Design the first gear of a small servo's reduction, which sits on the motor's 1 mm h6 shaft and turns at up to 19,500 rpm with 18 mN·m at stall. Heights count from the motor's mounting face: a boss ends at 2 mm and the shaft at 5 mm. The driven wheel has 52 teeth of module 0.3, 20° pressure angle and a profile shift of −0.6; it stands 9 mm away, with its teeth between 3.65 and 4.65 mm, and the mesh is to have 0.08 mm of backlash, shared equally. The gear turns in a 4 mm hole whose axis is 0.15 mm off the shaft's, and goes in through that hole with the motor. It runs greased, and 15,000 are made a year.

Centres of 9 mm at module 0.3 make 60 teeth in all, so this gear has 8. Eight teeth would be undercut, so they are shifted outward by 0.6 module, and their tips are shortened by 0.25 module to keep them from running to a point. That gives 3.21 mm over the tips, and 0.24 mm of room at the nearest side of the hole.

There's no room for a screw or key: only about 0.5 mm of metal lies between bore and tooth roots. The pinion therefore drives by its press alone. The bore is reamed to 0.985 mm, +0.004/0, which is 0.005 to 0.015 mm tight on any h6 shaft. Brass rod turns, reams and hobs easily, and the tooth force is only 18 mN·m / 1.2 mm = 15 N. The 4 µm band is finer than the 6 to 10 µm that reaming usually holds, so the reamer is picked by trial cuts and each bore is checked with go and no-go pins. The 2.2 mm length lengthens the grip and covers the 1 mm wheel with room for height errors.

The part in FreeCAD (millimetres):

```python
"""Motor pinion. z = 0 is its lower end, 2.8 mm above the motor's mounting face; its upper end is flush with the shaft's."""

import math
import FreeCAD as App
import Part
from FreeCAD import Vector

STAGES = [(0.3, 8, 52, 9, 0.6, 0.25, 0.08), (0.3, 13, 48, 9.15, 0.6, 0.25, 0.08), (0.4, 9, 36, 9.15, 0.6, 0.2, 0.08), (0.4, 12, 43, 11, 0.5, 0.05, 0.06)]
PRESSURE_ANGLE = 20
MOTOR_SHAFT_D = 1
MOTOR_PINION_W = 2.2
MOTOR_PRESS = 0.015


def polar(r, angle):
    return Vector(r * math.cos(angle), r * math.sin(angle), 0)


def involute(angle):
    return math.tan(angle) - angle


def tip_radius(module, count, shift, topped, thinned):
    return module * (count / 2 + 1 + shift - topped)


def root_radius(module, count, shift, topped, thinned):
    return module * (count / 2 - 1.25 + shift)


def pinion_of(n):
    """Module, teeth, shift, tip shortening and tooth thinning of gear n's pinion; 0 is the motor's."""
    module, count, _, _, shift, topped, backlash = STAGES[n]
    return module, count, shift, topped, backlash / 2


def flank(gear):
    """(radius, half the tooth's angle) from root to tip of an involute tooth."""
    module, count, shift, _, thinned = gear
    alpha, pitch = math.radians(PRESSURE_ANGLE), module * count / 2
    base, root, tip = pitch * math.cos(alpha), root_radius(*gear), tip_radius(*gear)
    half = (module * (math.pi / 2 + 2 * shift * math.tan(alpha)) - thinned) / (2 * pitch) + involute(alpha)
    start = max(base, root)
    radii = ([root] if root < base - 0.02 else []) + [start, (start + tip) / 2, tip]
    return [(r, half - involute(math.acos(min(base / r, 1)))) for r in radii]


def toothed(gear):
    """A gear's outline, with a tooth on +x."""
    side, count = flank(gear), gear[1]
    rise, fall = ([polar(r, way * a) for r, a in side] for way in (-1, 1))
    tooth = []
    if len(rise) > 3:
        tooth.append(Part.LineSegment(rise[0], rise[1]))
    tooth.append(Part.Arc(rise[-3], rise[-2], rise[-1]))
    tooth.append(Part.Arc(rise[-1], Vector(side[-1][0], 0, 0), fall[-1]))
    tooth.append(Part.Arc(fall[-1], fall[-2], fall[-3]))
    if len(fall) > 3:
        tooth.append(Part.LineSegment(fall[1], fall[0]))
    tooth.append(Part.LineSegment(fall[0], polar(side[0][0], 2 * math.pi / count - side[0][1])))
    edges = [edge.toShape().rotated(Vector(0, 0, 0), Vector(0, 0, 1), k * 360 / count) for k in range(count) for edge in tooth]
    return Part.Face(Part.Wire(edges))


pinion = toothed(pinion_of(0)).extrude(Vector(0, 0, MOTOR_PINION_W))
pinion = pinion.cut(Part.makeCylinder((MOTOR_SHAFT_D - MOTOR_PRESS) / 2, MOTOR_PINION_W))

result = pinion
Part.show(result)
```
